The lead screw of a small actuator ends free inside a hollow push rod. A guide on its tip must keep it central, and must also stop the nut if a limit switch fails.
- Seat on the screw: 7 mm across and 4.25 mm long, between the screw's shoulder and a steel washer 12 mm across.
- The rod's bore is 16 mm. It slides 50 mm over the guide without turning, while the screw turns at about 210 rpm.
- At assembly the rod is passed over the guide from the washer's side.
- In a failure the nut's end, a ring from 11 to 15.6 mm across, runs against the shoulder side and pushes toward the washer with 3,000 N.
- Lithium grease is present, and no one can reach the place later.
- Yearly need: 20,000.

This ring rubs on a turning screw and a sliding rod for life, and now and then may have to take a hard stop. Acetal slides well on steel and is stiff enough for the stop. The ring is moulded on a core pin.

Its bore is 7.1 mm and its length 4 mm, which leaves 0.25 mm of end play on the seat. The ring can therefore stand still with the rod while the screw turns inside it.

The outside is 15.6 mm. With the play on the seat, the screw's tip can stray 0.25 mm from the middle of the rod's bore. It tapers by 0.1 mm to leave the mould, and a 0.6 mm bevel at the washer's end leads the rod on.

At the stop, the smallest bearing face is the one under the washer, from 7.1 to 12 mm across: 3,000 / 73 mm² = 41 MPa, for a rare load.

The model, in FreeCAD:

```python
"""Tip guide."""

import FreeCAD as App
import Part
from FreeCAD import Vector

GUIDE_D = 15.6
GUIDE_L = 4
TIP_D = 7


def turned(*profile):
    """Revolves (diameter, z) points about z."""
    points = [Vector(d / 2, 0, z) for d, z in profile]
    section = Part.Face(Part.makePolygon(points + points[:1]))
    return section.revolve(Vector(0, 0, 0), Vector(0, 0, 1), 360)


guide = turned((TIP_D + 0.1, 0), (GUIDE_D, 0), (GUIDE_D - 0.1, GUIDE_L - 0.6), (GUIDE_D - 1.3, GUIDE_L), (TIP_D + 0.1, GUIDE_L))

result = guide
Part.show(result)
```
